This cover closes the knob end of an air valve, guides its stem and holds it in a panel. Datum: the face on the body, z outward, on the stem's axis.

- Body: 35 x 22 mm (x, y), with a 12 mm register 2 deep. M3 x 10 screws at (-13.5, -7.5) and (13.5, 7.5) must enter it by 4.5.
- Panel: 14.5 mm hole, up to 6 thick, lying flat on the cover; M14x1 nut, 3 thick.
- Stem: 7.95 across, sliding 4 mm. Its 9.4 mm flange must stop at z = 11.8. A lock nut comes down to z = 20.8.
- Latch: at z = 4.25 a 4 mm ball, a spring and an M5 x 4 set screw press on the stem from the -x side. The screw's inner end sits 13.4 from the axis.

The stem pulls with 300 N and pushes sideways with about 150 N. No air pressure. 20,000 a year.

Aluminium bar of the body's section is sawn, turned from both ends and drilled on a mill, so only the round features need turning.

The plate is 8.5 mm thick, which leaves 1.75 mm of metal on each side of the M5 thread. Screw heads sink 3 mm, clear of the panel. The neck is 10 mm high: 6 for the panel, 3 for the nut, 1 spare.

Inside, a 9.7 mm counterbore ends at z = 11.8, and its roof stops the flange. Above it an 8 mm guide runs 6.7 mm to the neck's end. An 11.95 mm spigot centres that guide on the body's bore.

The neck is thinnest at its thread relief, 12.6 outside and 9.7 inside. There 300 N on 51 mm² is only 6 MPa. The 150 N sideways, at worst at the neck's end 10 mm higher, bends it with 1500 N·mm on a section modulus of 127 mm³, which adds 12 MPa. The 18 MPa in all is still little for aluminium.

CAD program (build123d, mm):

```python
"""Top cover."""

from build123d import *

WIDTH, DEPTH, CORNER_R = 35, 22, 1
EDGE = 0.3  # broken edges
REGISTER_D = 12
SCREW_CLEAR_D = 3.4
SCREW_X, SCREW_Y = 13.5, 7.5
TOP_SCREWS = [(-SCREW_X, -SCREW_Y), (SCREW_X, SCREW_Y)]
HEAD_ROOM_D, HEAD_ROOM_H = 5.9, 3
PLATE_H = 8.5
NECK_D = 14
NECK_H = 10
NECK_CHAMFER = 0.7
NECK_RELIEF_D, NECK_RELIEF_W = 12.6, 1.1
GUIDE_D = 8
SPIGOT_D, SPIGOT_H = REGISTER_D - 0.05, 1.7  # centres the guide on the bore, with 0.02 of play once anodised
FLANGE_ROOM_D, FLANGE_ROOM_H = 9.7, 11.8  # its roof stops the spool when pulled
DETENT_Z = PLATE_H / 2
STOP_D = 5
STOP_CORE_D = 4.2
STOP_THREAD_L = 5.3  # with the tap's lead: the screw comes tight about 0.7 past flush, before the spring can go solid
ON_FLOOR = (Align.CENTER, Align.CENTER, Align.MIN)
HANGING = (Align.CENTER, Align.CENTER, Align.MAX)


def side_plane(side, z=0):
    """A narrow face, looking outward, with its x along the valve's y."""
    return Plane((side * WIDTH / 2, 0, z), x_dir=(0, 1, 0), z_dir=(side, 0, 0))


with BuildPart() as cover:
    with BuildSketch():
        RectangleRounded(WIDTH, DEPTH, CORNER_R)
    extrude(amount=PLATE_H)
    chamfer(cover.edges().group_by(Axis.Z)[-1], EDGE)
    with Locations(*[(x, y, PLATE_H) for x, y in TOP_SCREWS]):
        CounterBoreHole(SCREW_CLEAR_D / 2, HEAD_ROOM_D / 2, HEAD_ROOM_H)
    # Neck, spigot and the stem's guide
    with Locations((0, 0, PLATE_H)):
        Cylinder(NECK_RELIEF_D / 2, NECK_RELIEF_W, align=ON_FLOOR)
    with Locations((0, 0, PLATE_H + NECK_RELIEF_W)):
        Cylinder(NECK_D / 2, NECK_H - NECK_RELIEF_W, align=ON_FLOOR)
    chamfer(cover.edges().group_by(Axis.Z)[-1], NECK_CHAMFER)
    Cylinder(SPIGOT_D / 2, SPIGOT_H, align=HANGING)
    chamfer(cover.edges().group_by(Axis.Z)[0], EDGE)
    Cylinder(FLANGE_ROOM_D / 2, 2 * FLANGE_ROOM_H, mode=Mode.SUBTRACT)
    Hole(GUIDE_D / 2)
    chamfer(cover.edges(Select.LAST).filter_by(GeomType.CIRCLE), EDGE)
    # Detent hole
    with Locations(side_plane(-1, DETENT_Z)):
        Hole(STOP_D / 2, STOP_THREAD_L)
        Hole(STOP_CORE_D / 2, WIDTH / 2)

result = cover.part
```
